This lid closes the grease-filled gear pocket in a gripper's mounting face and keeps the gear down. Measured from the mounting face, the lid's seat is 22.4 mm wide and ends on a ledge at 4.3 mm; a 23 x 1.2 circlip above it reaches down to 2.3 mm. The ledge is open inside 20.6 mm, and two 12 mm rack bores, 11.3 mm to either side of the gear's axis, break through it and the seat's wall up to 3.5 mm below the mounting face. An O-ring 20.5 x 1 must seal the rim against dust and grease. The gear has a 10 mm hub, whose top lies 5 mm below the mounting face when the gear is centred on its racks, and its 5.97 mm axle stands up to 3.4 mm below that face. No air pressure acts here. Yearly quantity: 3,000.

Only 2 mm lie between ledge and circlip, so that is the lid's thickness. Free-cutting steel stays stiff at this thickness and turns in one chucking; the parted face is ground flat and the lid is plated against rust.

The rim is 22.3 mm wide and 0.8 mm high, which lifts the O-ring above the rack bores. Above it the lid steps in to a 20.8 mm neck, where the O-ring lies between rim and circlip, so no closed groove has to be cut. The 0.8 mm gap to the seat squeezes the 1 mm cord by a fifth.

A 10 mm boss stands 0.6 mm below the ledge and stops the gear's hub after 0.1 mm of lift. A blind 6 mm hole, 1.6 mm deep, clears the axle's tip by 0.1 mm. It leaves 1 mm of steel above, so the pocket stays closed.

CAD program (CadQuery, mm):

```python
"""Pinion cover. The origin is the face that lies on the floor of the recess."""

import cadquery as cq

EDGE = 0.3
RECESS_FREE = 1
RECESS_DEPTH = 4.3
TOP_GROOVE_W = 1.3
TOP_CLIP_DEPTH = RECESS_FREE + TOP_GROOVE_W
AXLE_HOLE_D = 6
PINION_HUB_D = 10
LID_D, LID_RIM, LID_NECK_D = 22.3, 0.8, 20.8  # pinion cover
LID_T = RECESS_DEPTH - TOP_CLIP_DEPTH
LID_BOSS_H, LID_HOLE_DEPTH = 0.6, 1.6

rim = cq.Workplane("XY").circle(LID_D / 2).extrude(LID_RIM).faces("<Z").edges().chamfer(EDGE)
neck = cq.Workplane("XY").circle(LID_NECK_D / 2).extrude(LID_T)
boss = cq.Workplane("XY").circle(PINION_HUB_D / 2).extrude(-LID_BOSS_H)
axle_hole = cq.Workplane("XY", origin=(0, 0, -LID_BOSS_H)).circle(AXLE_HOLE_D / 2).extrude(LID_HOLE_DEPTH)

lid = rim.union(neck).union(boss).cut(axle_hole)
lid = lid.faces("<Z").edges(cq.selectors.RadiusNthSelector(0)).chamfer(EDGE)

result = lid
```
